A rod with 1,025 mm between its pivots keeps a palletizing robot's wrist level, and is made of two of these pieces joined end to end at the middle. Each end turns on a Ø30 mm stud in two 30 × 55 × 17 mm tapered roller bearings with 40 × 55 × 7 mm lip seals, in a gap 59 mm wide between the part that holds the stud and a Ø60 mm cap on the stud's free end. The rod is pushed and pulled with up to 14 kN, swings with the forearm, where weight counts, and works in dusty halls; 400 pieces are needed a year.

The load lies along the rod, so buckling and weight decide the section. I use an I shape about 46 mm deep and 40 mm wide, with a 14 mm web. Sideways its second moment is about 100,000 mm⁴, so a 1,025 mm aluminium rod buckles at π² × 70,000 × 100,000 / 1,025² = 66 kN, over four times the load. Aluminium A356 is therefore enough.

The pockets open to both sides, so the piece is sand cast flat without a core for them. One pattern half as long as the rod serves both ends.

The eye is 54 mm wide, which leaves 3 mm to the part that holds the stud and 2 mm to the cap. It is bored from both faces for bearings and seals, with a narrower bore between as a stop for the cups.

At 512.5 mm from the eye a 96 × 64 mm flange takes four M10 bolts and two Ø6 mm dowels, which line up the halves. The shank flares into it.

The model, in FreeCAD:

```python
"""Upper rod half."""

import math

import FreeCAD as App
import Part
from FreeCAD import Vector


class Eye(tuple):
    """An outline wraps round an eye (x, y, r); its other nodes are corners (x, y, radius)."""


HSS_POINT = 118  # twist drills in the jigs
DRAFT = 1  # degrees, on cast walls
POCKET_DRAFT = 5
SMALL_BLEND = 2.5
LEAD_IN = 0.8  # chamfer of bores, spigots and shaft ends
TIGHT = 0.06  # interference of press fits and of the cups of roller bearings
CLEAR = {10: 11}
FOREARM = 1025
BEARING_OUTER, BEARING_WIDTH, BEARING_SEAL = 55, 17, 7  # 32006
ROD_EYE_R, ROD_EYE, ROD_HALF, ROD_WEB = 41, 27, 20, 7
ROD_FLANGE, ROD_FLANGE_SEAT, ROD_NOTCH = (16, 96, 64), 14, 23.5
ROD_BOLTS = [(37, 19), (-37, 19), (-37, -19), (37, -19)]
ROD_DOWELS = [(0, 20), (0, -20)]
ROD_FLARE = (30, 6)  # over this length each flank rises so far toward the flange
UPPER_ROD_SIDE = [Eye((0, 0, 37)), (62, -24, 120), (505, -22, 6), (505, 22, 6), (62, 24, 120)]
UPPER_ROD_GROOVE = [(80, -15, 10), (440, -14, 10), (440, 14, 10), (80, 15, 10)]
ROD_JOINT = FOREARM / 2


def arcs(nodes, inset=0):
    """Start, middle and end of each arc of an outline that runs counter-clockwise through corners and round eyes."""
    spots = [Vector(n[0], n[1], 0) for n in nodes]
    wraps = [n[2] if isinstance(n, Eye) else 0 for n in nodes]
    headings = []
    for k in range(len(nodes)):
        after = (k + 1) % len(nodes)
        span = spots[after] - spots[k]
        headings.append(math.atan2(span.y, span.x) - math.asin((wraps[after] - wraps[k]) / span.Length))
    bends = []
    for k, node in enumerate(nodes):
        turn = (headings[k] - headings[k - 1]) % math.tau
        if not wraps[k] and turn > math.pi:
            turn -= math.tau
        outward = [Vector(math.sin(a), -math.cos(a), 0) for a in (headings[k - 1] + turn * f for f in (0, 0.5, 1))]
        way = math.copysign(1, turn)
        radius = way * max(node[2] - way * inset, min(node[2], 3))
        centre = spots[k] if wraps[k] else spots[k] - outward[1] * ((radius + inset) / math.cos(turn / 2))
        bends.append([centre + out * radius for out in outward])
    return bends


def outline(nodes, inset=0, z=0):
    bends = [[p + Vector(0, 0, z) for p in bend] for bend in arcs(nodes, inset)]
    edges = []
    for bend, after in zip(bends, bends[1:] + bends[:1]):
        edges.append(Part.Arc(*bend).toShape())
        edges.append(Part.LineSegment(bend[2], after[0]).toShape())
    return Part.Wire(edges)


def slab(nodes, low, high, edge=0, parting=0, draft=DRAFT):
    """An outline from z = low to high, drafted away from the parting, with both rims rounded."""
    parting = min(max(parting, low), high)
    slope = math.tan(math.radians(draft))
    body = Part.makeLoft([outline(nodes, abs(z - parting) * slope, z) for z in sorted({low, parting, high})], True, True)
    if edge:
        rims = [e for e in body.Edges if min(abs(e.CenterOfMass.z - low), abs(e.CenterOfMass.z - high)) < 0.001]
        body = body.makeFillet(edge, rims)
    return body


def pocket(nodes, mouth, floor, edge=4):
    """The room of a cast pocket; it stands out of its mouth."""
    out = mouth + math.copysign(edge + 2, mouth - floor)
    return slab(nodes, min(out, floor), max(out, floor), edge, parting=out, draft=POCKET_DRAFT)


def spun(corners):
    """A body of revolution about Z through corners (x, z)."""
    points = [Vector(x, 0, z) for x, z in corners]
    return Part.Face(Part.makePolygon(points + points[:1])).revolve(Vector(0, 0, 0), Vector(0, 0, 1), 360)


def box_nodes(x0, x1, y0, y1, radius):
    return [(x0, y0, radius), (x1, y0, radius), (x1, y1, radius), (x0, y1, radius)]


thick, deep, wide = ROD_FLANGE
back = ROD_JOINT - thick

# Rod: the side view cut to its plan (x, z)
plan = [
    (-100, ROD_HALF, 4),
    (back - ROD_FLARE[0], ROD_HALF, 40),
    (back + ROD_FLARE[0], ROD_HALF + 2 * ROD_FLARE[1], 4),
]
profile = Part.Face(outline([(u, -z, r) for u, z, r in plan] + plan[::-1]))
profile.rotate(Vector(0, 0, 0), Vector(1, 0, 0), 90)
profile.translate(Vector(0, -100, 0))
casting = slab(UPPER_ROD_SIDE, -wide / 2, wide / 2).common(profile.extrude(Vector(0, 200, 0)))

# The rims, without the smooth seams that cross the rod at the flare
rims = []
for e in casting.Edges:
    c = e.CenterOfMass
    if abs(c.z) > ROD_HALF - 1 and (abs(c.y) > 1 or not 0 < c.x < 500):
        rims.append(e)
casting = casting.makeFillet(3, rims)
casting = casting.cut([pocket(UPPER_ROD_GROOVE, way * ROD_HALF, way * ROD_WEB) for way in (1, -1)])

# Eye boss, drafted both ways from the parting; its seam faces away from the rod
end_r = ROD_EYE_R - ROD_EYE * math.tan(math.radians(DRAFT))
boss = spun([(0, -ROD_EYE), (-end_r, -ROD_EYE), (-ROD_EYE_R, 0), (-end_r, ROD_EYE), (0, ROD_EYE)])
casting = casting.fuse(boss)
roots = [
    e for e in casting.Edges
    if e.CenterOfMass.x > 0
    and all(abs(math.hypot(v.X, v.Y) - ROD_EYE_R) < 0.5 and abs(v.Z) < ROD_HALF + 0.1 for v in e.Vertexes)
]
casting = casting.makeFillet(SMALL_BLEND, roots)

# Flange
casting = casting.fuse(slab(box_nodes(back, ROD_JOINT + 3, -deep / 2, deep / 2, 3), -wide / 2, wide / 2, 2))
roots = [
    e for e in casting.Edges
    if all(back - 0.5 < v.X < back + 1.5 and abs(v.Y) < 25 and abs(v.Z) < 27 for v in e.Vertexes)
]
casting = casting.makeFillet(SMALL_BLEND, roots)

# The bore between the two bearings, on whose ends their cups rest
casting = casting.cut(Part.makeCylinder((BEARING_OUTER - 9) / 2, 2 * wide, Vector(0, 0, -wide)))

# Joint face
half = casting.cut(Part.makeBox(20, 200, 200, Vector(ROD_JOINT, -100, -100)))

rooms = []

# seats of the bolt heads and nuts
for y in (ROD_NOTCH, -ROD_NOTCH - 40):
    notch = Part.makeBox(20, 40, 2 * wide, Vector(ROD_JOINT - ROD_FLANGE_SEAT - 20, y, -wide))
    rooms.append(notch.makeFillet(4, [e for e in notch.Edges if e.BoundBox.ZLength > wide]))

# The two seats of the opposed pair of bearings, each with its seal and lead-in
r = (BEARING_OUTER - TIGHT) / 2
floor = ROD_EYE - BEARING_WIDTH - BEARING_SEAL
seat = spun([
    (0, floor),
    (r, floor),
    (r, ROD_EYE - LEAD_IN),
    (r + LEAD_IN, ROD_EYE),
    (r + LEAD_IN, ROD_EYE + 1),
    (0, ROD_EYE + 1),
])
rooms += [seat, seat.mirror(Vector(0, 0, 0), Vector(0, 0, 1))]

# Bolt holes, through to the seats
for y, z in ROD_BOLTS:
    rooms.append(Part.makeCylinder(CLEAR[10] / 2, thick + 1, Vector(ROD_JOINT + 1, y, z), Vector(-1, 0, 0)))

# the dowel holes are reamed
for y, z in ROD_DOWELS:
    depth = 9 + 0.5
    hole = Part.makeCylinder(3, depth + 1, Vector(ROD_JOINT + 1, y, z), Vector(-1, 0, 0))
    tip = Part.makeCone(3, 0, 3 / math.tan(math.radians(HSS_POINT / 2)), Vector(ROD_JOINT - depth, y, z), Vector(-1, 0, 0))
    rooms.append(hole.fuse(tip))

result = half.cut(rooms)
Part.show(result)
```
